A gripper's air cylinder pulls a jaw that runs on its own guides. Cylinder and guides are never perfectly in line, so their connection must let the piston rod float by 1 mm in any direction.

- Piston rod: M16 x 1.5, threaded for 32 mm. A lock nut 8 mm high and a washer 3 mm thick, 30 mm across, already sit on it.
- Jaw side: an aluminium plate with a 22 mm hole through a 9 mm web. In front of the web is a pocket 40 mm across and 11 mm deep, which the jaw closes.
- This part passes through the hole, pulls on the web and must lock firmly against the washer.
- Pull: 1,680 N. The same joint pushes the jaw open.
- Play along the rod should be a few tenths of a millimetre.
- It is fitted from the pocket's side. Yearly need: 60.

A nut with a collar solves this in one piece. The collar, 20 mm across, stands in the 22 mm hole and so floats 1 mm each way. It is 9.3 mm long, 0.3 more than the web. When the lock nut tightens everything on the rod, the collar takes the squeeze and the plate stays free to slide.

The head is a hexagon 27 mm across flats and 8 mm high. It fits the 40 mm pocket with room for the float and stays 3 mm below the jaw. Outside the 22 mm hole it bears on about 250 mm², so 1,680 N presses on the aluminium with 7 MPa. In the other direction the washer pushes.

The M16 x 1.5 thread runs right through, 17.3 mm long. With nut and washer that uses 28.3 of the rod's 32 mm. The other 3.7 mm must not all stand out past the head, where the jaw leaves 3 mm, and only 2.7 when the washer pushes. So set the lock nut 1.7 mm off the rod's shoulder: the rod then ends 2 mm past the head and stays at least 0.7 mm short of the jaw.

Free-cutting hexagon bar gives the head its flats, so turning and tapping finish the part.

The model, in CadQuery:

```python
"""Rod coupling. A collar nut, locked on the piston rod against a washer and a nut; the carrier lies loose between its head and the washer."""

import math
import cadquery as cq

CLAMP_THREAD = 16
CARRIER_T = 20
NUT_POCKET = (40, 11)
COUPLING_D = 20
COUPLING_HEX = 27
COUPLING_HEAD = 8
END_FLOAT = 0.3
COUPLING_NECK = CARRIER_T - NUT_POCKET[1] + END_FLOAT

result = (
    cq.Workplane("XY")
    .circle(COUPLING_D / 2)
    .extrude(-COUPLING_NECK)
    .faces(">Z")
    .workplane()
    .polygon(6, COUPLING_HEX / math.cos(math.pi / 6))
    .extrude(COUPLING_HEAD)
    .faces(">Z")
    .workplane()
    .hole(CLAMP_THREAD)
)
```
